The handle of a juice press carries the user's push into the lever. Measure along it from the plunger's pin, 5.9 mm in diameter, which crosses its axis. A support with a 20.2 mm round hole holds it 68 mm ahead. The hand pushes with 150 N at 189 mm, on a rubber grip whose bore is 100 mm deep and ends at 237 mm. Behind the pin, the lever's hinge brackets begin about 50 mm away. The plunger's legs leave 23.6 mm between them for the handle. A bought plastic plug keeps juice out of the inner end: it reaches 11 mm into the bore, and its head stands 3 mm out.

It must not turn or pull out. It is bare between lever and grip, gets juice and detergent on it, and is seen and touched. We make 30,000 presses a year, with one handle each.

A round hole and a visible, wet surface suggest stock stainless tube: 304, 20 mm across with a 0.8 mm wall. The worst bending is at the support, 150 N × 121 mm = 18 N·m, which gives 82 MPa, well below the yield of about 200.

The inner end reaches 17 mm past the pin, so the cross hole sits in sound tube and clears the plug by 3 mm. That makes the length 254 mm. The hole is 6.1 mm and goes through both walls. With the pin in it, the handle can neither turn nor pull out, and no other fastener is needed. The pin takes 150 × 121/68 = 267 N, which is 28 MPa of bearing on the two walls.

The tube is sawn square, deburred at both ends, inside and out, drilled in a jig and polished. Polishing alone would leave the burrs in the bore, where they would cut into the plug.

The part in FreeCAD (millimetres):

```python
"""Handle. Origin: its inner end; +z points to the grip. PIN_AT, GRIP_TIP and HANDLE_AT run from the lever's hinge. The plunger's pin runs through it, so it can neither turn nor pull out."""

import FreeCAD as App
import Part
from FreeCAD import Vector

TUBE_D = 20
HANDLE_WALL = 0.8
HANDLE_BORE = TUBE_D - 2 * HANDLE_WALL
PIN_D = 5.9
PIN_AT = 67
HANDLE_PLAY, HANDLE_TAIL = 0.2, 17  # in the support and on the plunger's pin; the tube's reach past that pin
GRIP_TIP = 308
GRIP_END = 4
HANDLE_AT = PIN_AT - HANDLE_TAIL
HANDLE_L = GRIP_TIP - GRIP_END - HANDLE_AT


def make_ring(outside, bore, length):
    return Part.makeCylinder(outside / 2, length).cut(Part.makeCylinder(bore / 2, length))


pin_hole = Part.makeCylinder(
    (PIN_D + HANDLE_PLAY) / 2,
    2 * TUBE_D,
    Vector(-TUBE_D, 0, HANDLE_TAIL),
    Vector(1, 0, 0),
)
handle = make_ring(TUBE_D, HANDLE_BORE, HANDLE_L).cut(pin_hole)

result = handle
Part.show(result)
```
